You are holding the last mirror in a small grating spectrometer, the one that throws the spectrum onto a line of pixels 67 mm away.

The mirror is glass, 36 mm wide, 14 mm high, 4.5 mm thick at its centre, with a flat back, and weighs under 10 g. Datum: the point on the milled seat below the centre of its face; y points out of the face, z up. The mirror's centre must be at z = 10. The seat is 20 mm wide and runs from y = 0 back to y = -15.5, with M3 threads at (±6, -10.5). The lid is 22 mm above it.

At calibration we must tip the mirror to put the spectrum on the pixels, turn it a little for wavelength and shift it for focus, then lock it. No stray reflections. 3,000 a year, bench use, no shocks beyond transport.

Three adjustments in one piece: let it rock, and leave play in its screws. The mount is an aluminium extrusion shaped like an upside-down T, sawn to 20 mm, drilled and anodised black.

A ridge 0.5 mm high runs across its underside, 2 to 3 mm behind the mirror's face. An M3 set screw at y = -13 lifts the tail, and two M3 screws pull it down between the two. The 4 mm screw holes leave 0.5 mm all round for focus and turning.

The set screw acts 10.5 mm from the ridge. One turn tips the mirror by 0.5/10.5 = 0.048 rad and moves the light 2 × 0.048 × 67 = 6.4 mm. That is coarse, so the last setting takes a few degrees of the key.

The foot's top is at z = 3, where the mirror stands centred on z = 10. A 2.5 mm upright backs it to z = 14 for gluing.

The part in build123d (millimetres):

```python
"""Mirror mount. Rocks on its ridge against a set screw, to lay the spectrum on the pixels."""

from functools import cache
from math import radians, tan
from build123d import *

CUT = Mode.SUBTRACT
MIRROR_T = 4.5
SEAT_H = 4
POST_H = 18
ROCK_W, ROCK_L, ROCK_T, ROCK_RIDGE, ROCK_SCREWS, TILT_SCREW = 20, 16, 2.5, 0.5, [(-6, -10.5), (6, -10.5)], (0, -13)  # the focusing mirror's mount


def pins(spots, d, z0, z1, draft=0, on=Location(), mode=Mode.ADD):
    """A round boss or hole at each spot, d across at z0."""
    length, base = abs(z1 - z0), (Align.CENTER, Align.CENTER, Align.MIN)
    with Locations(*[on * Pos(*spot, z0) * Rot(0 if z1 > z0 else 180, 0, 0) for spot in spots]):
        if draft:
            return Cone(d / 2, d / 2 - length * tan(radians(draft)), length, align=base, mode=mode)
        return Cylinder(d / 2, length, align=base, mode=mode)


def holes(spots, d, z0, z1, draft=0, on=Location()):
    return pins(spots, d, z0, z1, draft, on, CUT)


def prism(plane, points, start, end, r=0, mode=Mode.ADD):
    """A polygon on the plane, extruded along its normal."""
    with BuildSketch(plane.offset(start)) as outline:
        Polygon(*points, align=None)
        if r:
            fillet(outline.vertices(), r)
    return extrude(outline.sketch.face(), end - start, dir=plane.z_dir, mode=mode)


ROCK_TOP = ROCK_RIDGE + ROCK_T


@cache
def mount_profile():
    back, up = -MIRROR_T - ROCK_T, POST_H - SEAT_H
    with BuildPart() as piece:
        prism(Plane.YZ, [(-ROCK_L, ROCK_RIDGE), (-3.5, ROCK_RIDGE), (-3, 0), (-2, 0), (-1.5, ROCK_RIDGE), (0, ROCK_RIDGE), (0, ROCK_TOP), (-MIRROR_T, ROCK_TOP), (-MIRROR_T, up), (back, up),
                         (back, ROCK_TOP), (-ROCK_L, ROCK_TOP)], -ROCK_W / 2, ROCK_W / 2)
    return piece.part


with BuildPart() as piece:
    add(mount_profile())
    holes(ROCK_SCREWS, 4, 0, ROCK_TOP)
    holes([TILT_SCREW], 3, 0, ROCK_TOP)

result = piece.part
```
